Twenty countersunk M5 screws join the elbow casting of a collaborative robot arm to its forearm, and people will touch that spot. I need something to cover them.

Measure from the casting's Ø118 shoulder. A Ø114 seat runs from there for 19 mm, up to the forearm's own Ø118 shoulder. The screw heads lie at 8 mm, 0.3 mm under the surface, and a 0.3 mm slit crosses the seat at 16 mm. Nothing moves here.

The cover can wait on the forearm while the joint is screwed together, but it must then pass the Ø118 shoulder. It has to come off for service without tools that scratch. Expect water jets, greasy hands and 0 to 50 °C. We build 600 arms a year, with one cover on each.

The seat has a shoulder at each end, so the cover needs no fastener if it can stretch over one of them. That calls for a closed rubber ring. I choose NBR, which stands grease, pressed in a mould.

The ring is 19 mm wide and fills the seat from shoulder to shoulder. Its bore is Ø113.5, half a millimetre under the seat. That grip is light, only 0.4% of stretch, but the 2 mm shoulders stop it from wandering. To pass the Ø118 shoulder it stretches by 4%, which hands can do.

The outside is moulded at Ø118.4. Stretched onto the seat it grows to about Ø118.9, so it stands some 0.4 mm proud of the metal on each side and takes the knocks first. The section is a plain rectangle, so the ring can go on either way round.

The model, in FreeCAD:

```python
"""Elbow band."""

import FreeCAD as App
import Part
from FreeCAD import Vector

STRETCH = 0.5
STEP = 2  # depth of the seat of a band or ring
BAND_T = 2.2

dia = 118
seat = dia - 2 * STEP
band = 19


def ring(outside, bore, z0, z1):
    base = Vector(0, 0, z0)
    return Part.makeCylinder(outside / 2, z1 - z0, base).cut(Part.makeCylinder(bore / 2, z1 - z0, base))


def rubber_ring(seat, thick, width):
    return ring(seat + 2 * thick, seat - STRETCH, 0, width)


result = rubber_ring(seat, BAND_T, band)
Part.show(result)
```
